- Housing of a right-angle vacuum isolation valve between a plasma chamber and its pump.
- Datum: the inlet flange's downward face and the upright axis.
- Inlet: KF25 to ISO 2861, bore 24; its clamp reaches 6 above the datum.
- Poppet: 35 across, with an O-ring 26 x 2.5 in its face. It shuts downward at height 34 with 220 N and lifts 10.
- Outlet: to the rear at height 50, a plain tube 28 outside and 24 inside, whose end stands 22 from the axis.
- Top, at height 90: a bonnet 50 square with a 39.9 spigot 3 long, an O-ring 42 x 2 in its face, and four M4 screws on a 40 mm square, reaching 6 in.
- Front: a bracket 25 from the axis carries the valve by two M4 screws at ±19, height 55, reaching 5 in.
- Full vacuum; oxygen, argon, nitrogen, hydrogen. 200 a year.

The body needs a round inside, but flat sides for outlet and bracket. I start from 50 mm square 316 bar and turn the lower end to a KF25 flange with a 28 mm neck. The square begins at height 22, well above the clamp.

From the top a 40 mm bore goes down to 34. Its floor, a flat ring between 40 and the 24 mm inlet, is the valve seat. Bore and seat are cut in one chucking, so the poppet meets its seat squarely. Round the 35 mm poppet 295 mm² stay open, against 452 in the inlet, which slows pumping somewhat.

The bore leaves 5 mm of wall at the middle of each side. At the rear, a 28.1 recess 3 deep locates the outlet tube for welding.

The threads use the thick corners. The bracket's holes are drilled 7.4 deep; at ±19 there is metal behind them; in mid-face they would break into the vacuum.

The model, in CadQuery:

```python
"""Valve body."""

from math import radians, tan
import cadquery as cq

KF25 = (40, 26.2, 28, 24, 28)
KF_RIM = 3
KF_RECESS = 2.5
KF_TAPER = 15
KF_LEG = 50
KF25_SOCKET = KF25[2] + 0.1
OUTLET_SOCKET = 3
VALVE_SIZE = 50
VALVE_NECK = 22
VALVE_SEAT = 34
VALVE_TOP = 90
VALVE_BORE = 40
VALVE_BOLTS = 40
VALVE_SCREW_REACH = 6
VALVE_MOUNT_REACH = 5
VALVE_MOUNT_X = 19
VALVE_MOUNT_Z = 55
G18 = 9.73
G18_PITCH = 0.907
PITCH = {3: 0.5, 4: 0.7, 5: 0.8, 6: 1, G18: G18_PITCH}


def turned(profile):
    """A solid of revolution about z from points (radius, z)."""
    return cq.Workplane("XZ").polyline(profile).close().revolve(360, (0, 0, 0), (0, 1, 0))


def tapped(d, reach):
    """Tap drill, and the depths of thread and hole, for a screw that reaches so far in: the thread runs on past the tip, and the drill past the thread."""
    return round(d - PITCH[d], 1), round(reach + 1.7 * PITCH[d], 1), round(reach + 3.4 * PITCH[d], 1)


def tap(d, reach):
    """A tapped hole that ends in the drill's point, down from the origin."""
    core, thread, drilled = tapped(d, reach)
    return turned([
        (0, 0),
        (d / 2, 0),
        (d / 2, -thread),
        (core / 2, -thread),
        (core / 2, -drilled),
        (0, -drilled - core / 2 * tan(radians(20))),
    ]).val()


def kf_end(size, length):
    """A KF flange with its face at z = 0, and its tube up to length."""
    flange, recess, neck, inside = (d / 2 for d in size[:4])
    back = KF_RIM + (flange - neck) * tan(radians(KF_TAPER))
    return turned([
        (inside, length),
        (neck, length),
        (neck, back),
        (flange, KF_RIM),
        (flange, 0),
        (recess, 0),
        (recess, KF_RECESS),
        (inside, KF_RECESS),
    ])


half = VALVE_SIZE / 2
screw_hole = tap(4, VALVE_SCREW_REACH)
mount_hole = tap(4, VALVE_MOUNT_REACH)
outlet = cq.Workplane("XZ", origin=(0, half, KF_LEG))

body = (
    cq.Workplane("XY", origin=(0, 0, VALVE_NECK))
    .box(VALVE_SIZE, VALVE_SIZE, VALVE_TOP - VALVE_NECK, centered=(True, True, False))
    .union(kf_end(KF25, VALVE_NECK))
    .cut(cq.Workplane("XY").circle(KF25[3] / 2).extrude(VALVE_TOP))
    .cut(cq.Workplane("XY", origin=(0, 0, VALVE_SEAT)).circle(VALVE_BORE / 2).extrude(VALVE_TOP - VALVE_SEAT))
    .cut(outlet.circle(KF25_SOCKET / 2).extrude(OUTLET_SOCKET))
    .cut(outlet.circle(KF25[3] / 2).extrude(half))
)

result = (
    body
    .copyWorkplane(cq.Workplane("XY", origin=(0, 0, VALVE_TOP)))
    .rarray(VALVE_BOLTS, VALVE_BOLTS, 2, 2)
    .cutEach(lambda place: screw_hole.moved(place), True)
    .copyWorkplane(cq.Workplane("XZ", origin=(0, -half, VALVE_MOUNT_Z)))
    .pushPoints([(-VALVE_MOUNT_X, 0), (VALVE_MOUNT_X, 0)])
    .cutEach(lambda place: mount_hole.moved(place), True)
)
```
